- Lower half of a 110 g toy quadcopter's body; it carries everything else. Datum: centre of the craft on the floor, nose toward -y.
- The upper half meets it at z 21.5. Its six spigots, 3.45 across at their tips, stand on the arms' axes and at x ±15.5, y -51.5; each takes a 1.7 tapping screw from below.
- Four arms turn on vertical axes at x ±42, y ±46.5. Their bearings are 8.2 high, with a bore that widens from 5.9 at the top to 6.05 at the foot, and start at z 13.2 in front and 15.7 behind. The necks are 7.2 wide and swing 133°, from lying along the body to 45° outward.
- A spring under each arm passes 10.5 from its axis, 1.0 below the bearing. It must be lifted 0.7 at both ends of the swing.
- A battery 28 wide slides in from the tail, its underside at z 5.
- The camera, 14.2 wide and 11 high, turns about y -58.8, z 10.8 on rubber rings of 4.5 outside diameter. A clamp holds the rings down from above; it lies at z 17.3, with screws at x ±11.8, y -57. From level the camera swings 102° down, and must stop at both ends. Its flat cable, 6 wide, runs aft under the clamp to the Wi-Fi board.
- The battery's bay lies at z 16.65, with screws at x ±19, y -24.5 and x ±17.8, y 37. Its socket's underside is at z 10.8, y -15.7.
- The Wi-Fi board lies at z 8.6, with screws at x -14.5, y -45.8 and x 14.5, y -25.8. All screws of clamp, bay and board are 1.4 tapping screws.
- A bezel 1.2 thick stands on the nose at z 19, and lower beyond x ±17.8. Its two tabs, from x ±9.4 to ±12.4, hang inside the nose to z 16.2.
- Each motor's two leads pass x ±31, y ±46.25 in a soft sleeve 1.5 wide, at z 17.4 in front and 19.9 behind, and must be gripped there.
- Load: 10 N sideways on an arm, 29 from its axis and 35.5 above the bearing's foot.
- 200,000 a year.

The shell has to be a hull, four hinges and a camera mount in one piece, so I mould it in ABS with 1.2 mm walls, parted at the seam.

Each stub carries a post 5.7 mm across at its top and 5.9 mm at its root. A 3.9 mm well from below keeps the post from being a thick lump and takes the screw that closes the body. Inward, the 10 N push gives 355 N mm at the root. With a section modulus of 16.3 mm³ that is 22 MPa; pushes against the stop need a test.

The two sides of each stub's mouth stop the arm's neck, so the swing needs no extra piece. Two lugs per stub carry pips 0.9 mm high: 0.2 mm of gap and 0.7 mm of lift.

The camera's forks are 4.1 mm wide, which squeezes the 4.5 mm rings and makes them a brake. Two low rails carry the battery clear of the floor.

The model, in build123d:

```python
"""Lower shell."""

from functools import cache
from math import atan2, copysign, cos, degrees, hypot, radians, sin, tan
from build123d import *

WALL = 1.2
DRAFT = 1.0  # degrees, on bosses, ribs and bores
SHUT = 3.0  # degrees, where steel shuts on steel
CORNER_R, ROOT_R = WALL / 2, WALL / 3  # inside corners between walls, and at the roots of ribs and bosses
RING_BORE = 4.1
SEAM = 21.5
HULL = [(-70, 24.0, 29.0, 7.0), (-60, 25.0, 31.3, 5.5), (-49, 26.3, 33.6, 3.8), (-36, 26.5, 35.7, 3.0), (-27, 26.5, 36.6, 3.0), (-16, 19.5, 37.2, 3.0),
        (0, 19.2, 37.4, 3.0), (14, 19.5, 37.2, 3.0), (24, 21.8, 36.6, 3.0), (36, 22.0, 35.2, 3.0), (47, 21.3, 32.4, 3.0), (58, 19.5, 28.0, 3.0)]
SHOULDER = {1: (6.0, 1.2, 5.2, 0.35), -1: (4.0, 0.0, 5.0, 1.0)}  # above and below the seam: lean of the flank, crown, size and fullness of the corner
NOSE, NOSE_HALF, NOSE_SWEEP = -66.8, 13.0, 36.0
BROW, BROW_SLOPE, BROW_SWEEP = 24.0, 45.0, 14.0
TAIL, TAIL_HALF, TAIL_SWEEP = 54.0, 15.5, 45.0
CHEEK_PAD = (12.6, 17.6, 0.7)  # from x, to x, height off the nose
FEET = [(x, y) for x in (-10.5, 10.5) for y in (-30.0, 40.0)]
NOSE_POST = (15.5, -51.5)
BEZEL = [(17.8, 19.0), (17.8, 16.0), (24.4, 15.4), (24.4, 24.2), (21.3, 28.2), (13.0, 24.7)]  # x, z
BEZEL_T, BEZEL_TAB = 1.2, (9.4, 12.4)
REAR_RISE = 2.5
CORNERS = {"front left": (-1, -1, 0), "front right": (1, -1, 0), "rear left": (-1, 1, REAR_RISE), "rear right": (1, 1, REAR_RISE)}
STUB = [(17.0, 44.1), (39.3, 57.3, 1.6), (43.4, 56.3, 1.6), (47.8, 49.8, 1.6), (47.8, 43.0, 1.6), (17.0, 22.6)]
STUB_BOTTOM = 10.8
STUB_FLOOR = 12.0
STUB_DRAFT = 2.2
HINGE = (42.0, 46.5)
FOLDED = 88.0
SWING = 133.0
POST_D, POST_SEAT_D, SPIGOT_D, SPIGOT_PLAY, POST_WEB = 5.7, 10.6, 3.45, 0.3, 16.4
POST_DRAFT = 0.55
PIP_R, PIP_BITE, LUG_D, TONGUE_GAP = 10.5, 0.7, 5.2, 0.2
LEAD_RUN, LEAD_Z, LEAD_PITCH, SLEEVE = [(33.0, 50.5), (29.0, 42.0)], 17.0, 0.8, (5.0, 1.5)  # the sleeve's length and width
POD_SEAM = 13.2
NECK_HALF = 3.6
CAMERA = (0, -58.8, 10.8)
CAMERA_H = 11.0
TRUNNION_END = 9.5
RECESS_HALF, RECESS_BACK, RECESS_TOP, RECESS_LINTEL = 7.3, -52.5, 17.3, 17.8
CLAMP_SCREW = (11.8, -57.0)
PACK_W = 28.0
PACK_H = 11.4
PACK_FRONT = -13.0
PACK_Z = 5.0
PACK_PLAY = 0.25
PLUG = (7.0, 4.4)
PLUG_FLANGE = (9.0, -4.0, -1.4)
DECK_Z = PACK_Z + PACK_H + PACK_PLAY
BAY_SCREWS = [(x, -24.5) for x in (-19.0, 19.0)] + [(x, 37.0) for x in (-17.8, 17.8)]
WIFI_Z = 8.6
WIFI_SCREWS = [(-14.5, -45.8), (14.5, -25.8)]


def slope(angle):
    return tan(radians(angle))


def polar(r, angle, at=(0, 0)):
    return at[0] + r * cos(radians(angle)), at[1] + r * sin(radians(angle))


def both_sides(half):
    """An outline from the corners of its +x half."""
    return [*half, *[(-c[0], *c[1:]) for c in reversed(half) if c[0]]]


def oblong(x0, x1, y0, y1, *radius):
    return [(x0, y0, *radius), (x1, y0, *radius), (x1, y1, *radius), (x0, y1, *radius)]


def ring(corners, inset, z):
    """The outline through corners (x, y, radius if rounded), moved in by inset, at the height z or z(x)."""
    spots = [Vector(c[0], c[1]) for c in corners]
    turn = copysign(1, sum(a.cross(b).Z for a, b in zip(spots, spots[1:] + spots[:1])))
    marks = []
    for corner, before, here, after in zip(corners, spots[-1:] + spots, spots, spots[1:] + spots[:1]):
        a, b = (here - before).normalized(), (after - here).normalized()
        half = atan2(a.cross(b).Z, a.dot(b)) * turn / 2
        inward = Vector(-a.Y - b.Y, a.X + b.X).normalized() * turn
        points = [here + inward * (inset / cos(half))]
        if len(corner) > 2:
            r = max(corner[2] - inset * copysign(1, half), 0.3)
            run = r * tan(abs(half))
            points = [points[0] - a * run, points[0] + inward * copysign(r / cos(half) - r, half), points[0] + b * run]
        marks.append([Vector(p.X, p.Y, z(p.X) if callable(z) else z) for p in points])
    edges = []
    for mark, following in zip(marks, marks[1:] + marks[:1]):
        edges += [Edge.make_three_point_arc(*mark)] if len(mark) == 3 else []
        edges.append(Edge.make_line(mark[-1], following[0]))
    return Wire(edges)


def stepped(corners, *levels):
    """A solid through the outline at each level (inset, z)."""
    return Solid.make_loft([ring(corners, *level) for level in levels], ruled=True)


def drafted(corners, z0, z1, draft=DRAFT, inset=0.0):
    """The outline at z0, narrowing by its draft toward z1."""
    return stepped(corners, (inset, z0), (inset + abs(z1 - z0) * slope(draft), z1))


def coved(room, end, radius):
    """A solid whose lowest (0) or highest (-1) face meets its sides in a radius."""
    return room.fillet(radius, room.edges().group_by(Axis.Z)[end])


def slab(x0, x1, y0, y1, z0, z1):
    return Solid.make_box(abs(x1 - x0), abs(y1 - y0), abs(z1 - z0), Plane((min(x0, x1), min(y0, y1), min(z0, z1))))


def peg(at, d, z0, z1, draft=DRAFT):
    """A boss or bore that is d across at z0 and narrows by its draft toward z1."""
    place, high = Plane((at[0], at[1], z0), z_dir=(0, 0, z1 - z0)), abs(z1 - z0)
    return Solid.make_cone(d / 2, d / 2 - high * slope(draft), high, place) if draft else Solid.make_cylinder(d / 2, high, place)


def rod(start, way, d, length):
    return Solid.make_cylinder(d / 2, length, Plane(start, z_dir=way))


def turned(*profile):
    """A solid of revolution about z from its corners (r, z)."""
    return Solid.revolve(Face(Wire.make_polygon([(r, 0, z) for r, z in profile])), 360, Axis.Z)


def prism(corners, way, start, length):
    """An outline of corners (y, z) drawn along "x", or of corners (x, z) along "y"."""
    points = [(start, u, z) if way == "x" else (u, start, z) for u, z in corners]
    return Solid.extrude(Face(Wire.make_polygon(points)), Vector(length, 0, 0) if way == "x" else Vector(0, length, 0))


def smooth(rows, x):
    """The row at x, on curves through the given rows that never overshoot them."""
    rates = [[(v - u) / (b[0] - a[0]) for u, v in zip(a, b)] for a, b in zip(rows, rows[1:])]
    rises = [rates[0], *([2 * p * q / (p + q) if p * q > 0 else 0 for p, q in zip(a, b)] for a, b in zip(rates, rates[1:])), rates[-1]]
    k = max([0] + [i for i, row in enumerate(rows[:-1]) if row[0] <= x])
    step = rows[k + 1][0] - rows[k][0]
    t = (x - rows[k][0]) / step
    return [(1 + 2 * t) * (1 - t) ** 2 * a + t * (1 - t) ** 2 * step * p + t * t * (3 - 2 * t) * b + t * t * (t - 1) * step * q
            for a, b, p, q in zip(rows[k], rows[k + 1], rises[k], rises[k + 1])]


def pilot(at, d, mouth, floor):
    """The cored hole for a tapping screw of diameter d; a deep one has draft."""
    deep = abs(floor - mouth) > 6
    return peg(at, round(0.8 * d, 1) + 0.05 * deep, mouth, floor, 0.7 * deep)


def pair(at):
    return [(-at[0], *at[1:]), at]


def hull_section(y, side, wall):
    """The outline across the hull above (1) or below (-1) the seam; a room reaches 1 past the seam."""
    _, half, crest, keel = smooth(HULL, y)
    lean, crown, corner, full = SHOULDER[side]
    flare = (smooth(HULL, y + 1.5)[1] - smooth(HULL, y - 1.5)[1]) / 3
    half, high, corner = half - wall * hypot(1, flare), (crest - SEAM if side > 0 else SEAM - keel) - wall, corner - 0.6 * wall
    knee, past = half - slope(lean) * (high - crown), 1.0 if wall else 0.0
    rise, drop = 2 * crown / (corner + knee), min(corner, 0.7 * (high - crown))
    right = [(half + slope(lean) * past, -past), (knee + slope(lean) * drop, high - crown - drop), (knee, high - crown), (knee - corner, high - crown + rise * corner)]
    right[2] = tuple(full * tip + (1 - full) * (a + b) / 2 for a, tip, b in zip(*right[1:]))
    p = [Vector(x, y, SEAM + side * z) for x, z in both_sides([*right, (0, high - crown + rise * knee)])]
    top = Edge.make_bezier(*p[3:6]) if crown else Edge.make_line(p[3], p[5])
    return Wire([Edge.make_line(*p[0:2]), Edge.make_bezier(*p[1:4]), top, Edge.make_bezier(*p[5:8]), Edge.make_line(*p[7:9]), Edge.make_line(p[8], p[0])])


def cut_back(solid, facets, wall):
    """What lies behind each facet (point, heading off -y, upward tilt) and its mirror image."""
    for (x, y, z), heading, tilt in facets:
        for sx in (-1, 1) if x else (1,):
            way = Vector(sx * sin(radians(heading)) * cos(radians(tilt)), -cos(radians(heading)) * cos(radians(tilt)), sin(radians(tilt)))
            solid = solid.split(Plane(Vector(sx * x, y, z) - way * wall, z_dir=way), Keep.BOTTOM)
    return solid


def nose_facets(side):
    return [((0, NOSE, SEAM), 0, side * SHUT), ((NOSE_HALF, NOSE, SEAM), NOSE_SWEEP, side * SHUT)]


@cache
def behind_nose(side, wall):
    """All that lies further than wall behind the three faces of the nose."""
    return cut_back(slab(-32, 32, -75, -45, 1, 42), nose_facets(side), wall)


@cache
def hull(side, wall=0.0):
    """The hull above or below the seam; with wall, the room inside it."""
    first, last, count = HULL[0][0], HULL[-1][0], 36
    loft = Solid.make_loft([hull_section(first + (last - first) * k / count, side, wall) for k in range(count + 1)])
    tail = [((0, TAIL, SEAM), 180, side * SHUT), ((TAIL_HALF, TAIL, SEAM), 180 - TAIL_SWEEP, side * SHUT)]
    brow = [((0, NOSE, BROW), 0, BROW_SLOPE), ((NOSE_HALF, NOSE, BROW), BROW_SWEEP, BROW_SLOPE)] if side > 0 else []
    return cut_back(loft, nose_facets(side) + tail + brow, wall)


def hull_room(side):
    """The room in a shell, rounded where the tail and the chin meet its walls."""
    room = hull(side, WALL)
    corners = [edge for edge in room.edges() if side * (edge.center().Z - SEAM) > 0]
    return room.fillet(CORNER_R, [edge for edge in corners if edge.center().Y > HINGE[1] or side < 0 and edge.center().Y < RECESS_BACK])


def hinge_at(corner):
    return corner[0] * HINGE[0], corner[1] * HINGE[1]


def heading(corner, swing=0.0):
    """The way from the hinge to the rotor, in degrees from +x, when the arm has swung so far from folded."""
    x, y = polar(1, FOLDED - swing)
    return degrees(atan2(-corner[1] * y, corner[0] * x))


def stub_outline(corner, rounder=0.0):
    return [(corner[0] * x, corner[1] * y, *[r + rounder for r in radius]) for x, y, *radius in STUB]


def stub_tray(corner, wall=0.0):
    past = 1.0 if wall else 0.0
    return drafted(stub_outline(corner, 0.7 * wall), SEAM + past, STUB_BOTTOM + corner[2] + wall * (STUB_FLOOR - STUB_BOTTOM) / WALL, STUB_DRAFT, wall - past * slope(STUB_DRAFT))


def neck_way(corner, z0, z1):
    """The mouth of a stub, narrowing from z0 to z1. Its two sides are the stops of the arm's neck."""
    side, sweep = NECK_HALF + 0.03, [polar(16, FOLDED - SWING * k / 4) for k in (1, 2, 3)]
    ends = [polar(side, a + 90 * way, polar(run, a)) for a, way, run in ((FOLDED, 1, 1), (FOLDED, 1, 14), (FOLDED - SWING, -1, 14), (FOLDED - SWING, -1, 1))]
    outline = [(corner[0] * (HINGE[0] + x), corner[1] * (HINGE[1] - y)) for x, y in [*ends[:2], *sweep, *ends[2:]]]
    touch = POD_SEAM + corner[2] if z0 > z1 else z1
    return drafted(outline, z0, z1, SHUT, -abs(z0 - touch) * slope(SHUT) - (0.1 if z0 < z1 else 0))


def post_bore(at, rise=0.0, bottom=STUB_BOTTOM):
    """The well under a post, down which its screw is driven."""
    return peg(at, 3.9, bottom + rise - 0.5, POST_WEB + rise)


def post_socket(at, rise=0.0):
    """The socket in a post's top, which takes a spigot of the top shell, and the hole for the screw."""
    floor = POST_WEB + 1 + rise
    return [peg(at, SPIGOT_D + SPIGOT_PLAY, floor, SEAM + rise, -0.7), peg(at, SPIGOT_D + 1, SEAM - 0.1 + rise, SEAM - 0.45 + rise, 45), peg(at, 1.9, floor, POST_WEB + rise, 0)]


def camera_recess(wall=0.0):
    """The recess under the nose, open in front and below; with wall, the walls round it."""
    return drafted(oblong(-RECESS_HALF - wall, RECESS_HALF + wall, NOSE - 3, RECESS_BACK + wall, CORNER_R + wall), RECESS_TOP, 2, -STUB_DRAFT)


def recess_notches():
    """Forks for the camera's trunnions, and the way of its flat cable."""
    _, y, z = CAMERA
    half, end = RING_BORE / 2, TRUNNION_END + 0.3
    fork = prism([(y - half, z), (y + half, z), (y + half + 0.35, RECESS_TOP + 0.1), (y - half - 0.35, RECESS_TOP + 0.1)], "x", -end, 2 * end) + rod((-end, y, z), (1, 0, 0), RING_BORE, 2 * end)
    return [fork, prism(both_sides([(3.9, 12), (4.2, RECESS_TOP + 0.1)]), "y", RECESS_BACK - 1, 3)]


def pack_mouth():
    """The opening of the tail, for the battery and the end of its bay."""
    half, low = PACK_W / 2 + PACK_PLAY, PACK_Z - 0.2
    return prism(both_sides([(half, low), (half + (SEAM + 1 - low) * slope(STUB_DRAFT), SEAM + 1)]), "y", TAIL - 3.5, 5)


def bezel_room():
    """All that lies above the sill on which the bezel stands."""
    return prism(both_sides([(BEZEL[0][0] - 0.3, BEZEL[0][1]), (BEZEL[1][0] - 0.1, BEZEL[1][1] - 0.1), (28, BEZEL[2][1] - 0.43), (28, 25)]), "y", -72, 22)


def lower_bores():
    """What is formed from below: screw wells, the hollow seats of the pivots, and the camera's recess with its mouth."""
    wells = [post_bore(hinge_at(c), c[2]) + peg(hinge_at(c), POST_D + 0.5, STUB_BOTTOM + c[2] - 0.5, STUB_FLOOR + c[2] - 0.2) for c in CORNERS.values()]
    lintel = slab(0.1 - RECESS_HALF, RECESS_HALF - 0.1, NOSE - 3, NOSE + 2.2, RECESS_TOP - 1, RECESS_LINTEL)
    return wells + [post_bore(at, 0, 3) for at in pair(NOSE_POST)] + [camera_recess() + lintel]


def sleeve_place(corner):
    """Amid the two leads of a motor where they run level along their stub, x along them."""
    (x0, y0), (x1, y1) = [(corner[0] * x, corner[1] * y) for x, y in LEAD_RUN]
    return Location(((x0 + x1) / 2, (y0 + y1) / 2, LEAD_Z + LEAD_PITCH / 2 + corner[2]), (0, 0, degrees(atan2(y1 - y0, x1 - x0))))


def lead_fork():
    """Pinches the sleeve of a motor's leads, so that the fold doesn't pull on their solder."""
    half, low = SLEEVE[1] / 2 - 0.15, -(SLEEVE[1] + LEAD_PITCH) / 2
    slot = prism(both_sides([(half, low), (half, 1.3), (half + 0.5, 2.1)]), "x", -1, 2)
    return drafted(oblong(-0.55, 0.55, -2.2, 2.2), 2, STUB_FLOOR - 0.5 - LEAD_Z - LEAD_PITCH / 2, -0.6) - slot


PACK_SEAM = PACK_Z + PACK_H - WALL

with BuildPart() as shell:
    add(hull(-1))
    add([stub_tray(corner) for corner in CORNERS.values()])
    fillet(shell.edges(Select.NEW), CORNER_R)
    for sx in (-1, 1):
        x0, x1, proud = CHEEK_PAD
        add((prism([(sx * (x0 + 0.3), 7.2), (sx * (x1 - 0.3), 7.2), (sx * x1, SEAM - 1), (sx * x0, SEAM - 1)], "y", -70, 12) & behind_nose(-1, -proud)) - behind_nose(-1, 0.9))
    add([peg(at, 4.4, 3.5, 0, 15) for at in FEET])
    add(hull_room(-1), mode=Mode.SUBTRACT)
    add([coved(stub_tray(corner, WALL), 0, CORNER_R) for corner in CORNERS.values()], mode=Mode.SUBTRACT)
    add([neck_way(corner, SEAM + 1, STUB_FLOOR + corner[2]) for corner in CORNERS.values()], mode=Mode.SUBTRACT)
    add(bezel_room() - (behind_nose(1, BEZEL_T + 0.1) - (drafted(oblong(-24.5, 24.5, -72, -50), 25, 15, SHOULDER[-1][0]) - behind_nose(1, 2 * WALL))), mode=Mode.SUBTRACT)
    add(pack_mouth(), mode=Mode.SUBTRACT)
    # on each stub a pivot post, and two lugs whose pips hold the arm open and folded
    for corner in CORNERS.values():
        at, rise = hinge_at(corner), corner[2]
        floor, seat = STUB_FLOOR + rise, POD_SEAM + rise
        r, top = POST_D / 2, SEAM + rise - 0.1
        add(Pos(*at) * turned((0, floor - 0.5), (POST_SEAT_D / 2, floor - 0.5), (POST_SEAT_D / 2, seat), (r + (top - seat) * slope(POST_DRAFT), seat), (r, top - 0.2), (r - 0.2, top), (0, top)))
        fillet(shell.edges(Select.LAST).filter_by_position(Axis.Z, seat - 0.1, seat + 0.1).sort_by(SortBy.LENGTH).filter_by(lambda edge: edge.is_closed)[0], WALL / 4)
        for swing in (0, SWING):
            with Locations(Location((*at, 0), (0, 0, heading(corner, swing)))):
                add(drafted(oblong(2, PIP_R + LUG_D / 2, -LUG_D / 2, LUG_D / 2, LUG_D / 2 - 0.1), STUB_BOTTOM + rise, floor, 0))
                add(peg((PIP_R, 0), 2 * (TONGUE_GAP + PIP_BITE) + 0.5, floor, floor + TONGUE_GAP + PIP_BITE, 45))
        add(post_socket(at, rise), mode=Mode.SUBTRACT)
        add(sleeve_place(corner) * lead_fork())
    # inside: the camera's recess, posts, bosses for the bay and the Wi-Fi board, rails for the battery and a rest for its socket, stops behind the bezel's tabs, all
    add(camera_recess(WALL) & hull(-1, WALL / 2))
    fillet(shell.edges(Select.NEW), CORNER_R)
    rooted = [peg(at, POST_D + 0.7, 2, SEAM - 0.1) for at in pair(NOSE_POST)] + [peg(at, 3.2, WIFI_Z, 2, -DRAFT) for at in WIFI_SCREWS]
    rooted.append(Pos(0, PACK_FRONT + sum(PLUG_FLANGE[1:]) / 2) * drafted(oblong(-3, 3, -0.6, 0.6), PACK_SEAM - PLUG[1] - 0.1, 2, -0.6))
    add([feature & hull(-1, WALL / 2) for feature in rooted])
    fillet(shell.edges(Select.NEW), ROOT_R)
    bosses = [(at, RECESS_TOP) for at in pair(CLAMP_SCREW)] + [(at, DECK_Z) for at in BAY_SCREWS]
    inside = [peg(at, 3.2, top, 2, -DRAFT) for at, top in bosses]
    inside += [slab(x - 0.5, x + 0.5, PACK_FRONT, TAIL - 3, 3, PACK_Z) for x in (-9, 9)]
    inside += [drafted(oblong(x - 0.5, x + 0.5, NOSE + 0.5, NOSE + 4.2), RECESS_TOP - 1.2, 2, -0.6) + drafted(oblong(x - 0.5, x + 0.5, NOSE + 3.2, NOSE + 4.2), RECESS_TOP - 1.3, BEZEL[0][1] - 0.2, 0)
               for x, _ in pair((sum(BEZEL_TAB) / 2, 0))]
    for feature in inside:
        add(feature & hull(-1, WALL / 2))
    add([pilot(at, 1.4, top, max(top - 6, 4.8)) for at, top in bosses + [(at, WIFI_Z) for at in WIFI_SCREWS]], mode=Mode.SUBTRACT)
    add([cut for at in pair(NOSE_POST) for cut in post_socket(at)], mode=Mode.SUBTRACT)
    add(lower_bores(), mode=Mode.SUBTRACT)
    add(recess_notches(), mode=Mode.SUBTRACT)
    add(slab(-2, 2, NOSE + 0.4, NOSE + 1.4, CAMERA[2] + CAMERA_H / 2 - 0.06, RECESS_LINTEL + 0.1))  # stops the camera at level

result = shell.part
```
